Two links, one on each side, carry the closing force of a heat press from its lever to its arm; 4,000 are needed a year. Each joins two parallel pivots 114.8 mm apart, on shoulders of 11.95 mm diameter. Along each pivot there is 5.7 mm for the link, between the end of a hub and the end of the shoulder. With the press shut, a bolt with a 12 mm washer stands in the link's plane, 45 mm from the upper pivot and 29.3° off the line between pivots; this is its closest approach. At full clamp force each link is pressed end to end with 4.6 kN. It turns slowly in grease, indoors, for half a million pressings.

The load is pure compression between two pins, so a straight flat bar serves. At 5 mm thick it keeps 0.7 mm of end play in the 5.7 mm space, and bearing in the 12 mm eyes is 4,600 / (12 x 5) = 77 MPa, which mild steel S235 takes.

The nearby washer sets the width. Its centre passes 45 x sin 29.3° = 22 mm from the link's middle line, so with its 6 mm radius a bar 28 mm wide clears it by 2 mm. That width leaves 8 mm of steel round each eye. Buckling is remote: with pinned ends the bar's Euler load is about 46 kN.

The ends are full rounds about the pivots. The blank is laser cut with small holes, and both eyes are reamed in one jig, so the two links of a press match in length and share the load. Powder coat covers the faces and leaves the eyes bare.

The part in FreeCAD (millimetres):

```python
"""Link."""

from math import cos, dist, radians, sin
import FreeCAD as App
import Part
from FreeCAD import Vector

PLATE = 5
PIVOT_BORE = 12
ARM_PIVOT = (-332, 252)
LEVER_PIVOT = (-309, 391)
LINK_U = 293
KNEE_R = 189
KNEE_DROP = 26
LINK_W = 28


def polar(start, length, angle):
    return start[0] + length * cos(radians(angle)), start[1] + length * sin(radians(angle))


KNEE_SHUT = polar(LEVER_PIVOT, KNEE_R, -KNEE_DROP)
LINK_L = dist(KNEE_SHUT, polar(ARM_PIVOT, LINK_U, 0))

r = LINK_W / 2
outline = Part.Wire([
    Part.LineSegment(Vector(0, -r, 0), Vector(LINK_L, -r, 0)).toShape(),
    Part.Arc(Vector(LINK_L, -r, 0), Vector(LINK_L + r, 0, 0), Vector(LINK_L, r, 0)).toShape(),
    Part.LineSegment(Vector(LINK_L, r, 0), Vector(0, r, 0)).toShape(),
    Part.Arc(Vector(0, r, 0), Vector(-r, 0, 0), Vector(0, -r, 0)).toShape(),
])
link = Part.Face(outline).extrude(Vector(0, 0, PLATE))

for x in (0, LINK_L):
    link = link.cut(Part.makeCylinder(PIVOT_BORE / 2, PLATE, Vector(x, 0, 0)))

result = link
Part.show(result)
```
